Needed: 500,000 closures a year for a sterile, single-use sample vessel. Heights are from the top of the vessel's round collar.

- The collar is 17.8 mm across and 1.2 mm thick at its edge, with a 0.5 mm radius on the upper edge. Its top is flat between 14.5 and 16.8 mm diameter; the vessel's mouth lies inside that.
- Below the collar is a square neck whose corners reach 16.7 mm diameter. The closure must sit at any angle.
- Close with at most 25 N, open by one thumb with at most 15 N.
- Do not leak upside down, and do not compress the air inside while closing.
- Users pull the vessel from its holder by the closure, against 3 N.
- Stay within 10 mm above and 7 mm below the collar's top, and inside a 26 mm circle.
- It meets the sample, gamma rays up to 40 kGy, and 0 to 40 °C.

Low forces, a soft seal and contact with the sample point to low-density polyethylene, injection moulded in one piece. A plug in the mouth would compress the air, so the cap grips the collar from outside.

Three 25° lips reach in to 17.2 mm diameter, 0.3 mm a side under the collar yet clear of the neck's corners. Between them the skirt leaves about 0.1 mm a side for air. Their 30° ramps are placed to stay 0.12 mm pressed on the collar's lower edge, which pulls the cap down.

A ring hangs 2 mm from the roof and lands on the collar's flat top, 15.1 mm across and 0.4 mm wide. It is both seal and stop.

A 5 mm wide tab sits at the rim in front of one lip, so a thumb frees that lip first. I estimate 9 N to open and 15 N to close, both to be tested. The lips stand only 0.24 mm off their ribs, so the cap strips from a one-piece core.

The part in build123d (millimetres):

```python
"""Cap, rim down: z = 0 is its rim, 3.4 mm below the collar's top when closed. BODY_H, COLLAR_Z and CAP_Z are heights above the vessel's foot."""

from math import radians, tan
from build123d import *

DRAFT = 0.5
SLOPE = tan(radians(DRAFT))
EDGE_R = 0.3
BODY_H = 45  # standard cuvette height
COLLAR_D, COLLAR_T = 17.8, 1.2  # the vessel's collar; the cap seals on its top face
COLLAR_Z = BODY_H - COLLAR_T
ROOT_R = 0.25
CAP_Z, CAP_H = 41.6, 6.3
CAP_TOP_D, CAP_RIM_D = 19.4, 19.9
ROOF_T = 0.9
ROOF_R = 0.5
CAP_DEPTH = CAP_H - ROOF_T
RIM_BEAD, RIM_BEAD_H = 0.2, 0.7
SKIRT_D, MOUTH_D = COLLAR_D + 0.1, COLLAR_D + 0.3  # bore at roof and rim: air passes the collar until the seal lands
SEAL_D, SEAL_ROOT, SEAL_LAND = 15.1, 0.8, 0.4  # ring under the roof: seal and stop; pressure lifts it and vents between the lips
LIPS, LIP_ARC = 3, 25  # snap lips in the skirt, one behind the tab
LIP_CATCH, LIP_PRELOAD, LIP_RAMP = 0.3, 0.12, 30  # their ramps stay pressed on the collar's lower edge and hold the seal down
LIP_BARB, RIB_TAPER = 0.24, 0.05  # each stands so far off a low, drafted rib, and strips off the core
TAB_W, TAB_H, TAB_REACH = 5, 1.3, 11.2

ramp = tan(radians(LIP_RAMP))
crest_r, crest_z = COLLAR_D / 2 - LIP_CATCH, COLLAR_Z - CAP_Z - (LIP_CATCH - LIP_PRELOAD) / ramp
rib_r, rib_z = crest_r + LIP_BARB, crest_z + LIP_BARB / ramp
seal_z = BODY_H - CAP_Z
with BuildPart() as cap:
    # Roof, skirt and seal ring
    with BuildSketch(Plane.XZ) as section:
        with BuildLine():
            skirt = Polyline(
                (CAP_RIM_D / 2, RIM_BEAD_H), (CAP_TOP_D / 2, CAP_H), (0, CAP_H), (0, CAP_DEPTH),
                ((SEAL_D - SEAL_ROOT) / 2, CAP_DEPTH), ((SEAL_D - SEAL_LAND) / 2, seal_z),
                ((SEAL_D + SEAL_LAND) / 2, seal_z), ((SEAL_D + SEAL_ROOT) / 2, CAP_DEPTH),
                (SKIRT_D / 2, CAP_DEPTH), (MOUTH_D / 2, 0), (CAP_RIM_D / 2 + RIM_BEAD, 0),
            )
            TangentArc(skirt @ 1, skirt @ 0, tangent=(-SLOPE, 1))
        make_face()
        fillet(section.vertices().sort_by_distance((CAP_TOP_D / 2, CAP_H, 0))[0], ROOF_R)
        fillet(section.vertices().filter_by(lambda v: v.X > 0 and abs(v.Y - CAP_DEPTH) < 0.01), ROOT_R)
    revolve(axis=Axis.Z)
    # Snap lips: a long lead-in from the rim, a ramp under the collar, and a rib up to the roof
    for k in range(LIPS):
        with BuildSketch(Plane.XZ.rotated((0, 0, k * 360 / LIPS - 90 - LIP_ARC / 2))):
            Polygon((MOUTH_D / 2, 0), (MOUTH_D / 2, CAP_DEPTH), (rib_r - RIB_TAPER, CAP_DEPTH), (rib_r, rib_z), (crest_r, crest_z), align=None)
        revolve(axis=Axis.Z, revolution_arc=LIP_ARC)
    # Thumb tab
    with BuildSketch():
        RectangleRounded(TAB_W, TAB_REACH, EDGE_R, align=(Align.CENTER, Align.MAX))
        Circle(CAP_TOP_D / 2, mode=Mode.SUBTRACT)
    extrude(amount=TAB_H)

result = cap.part
```
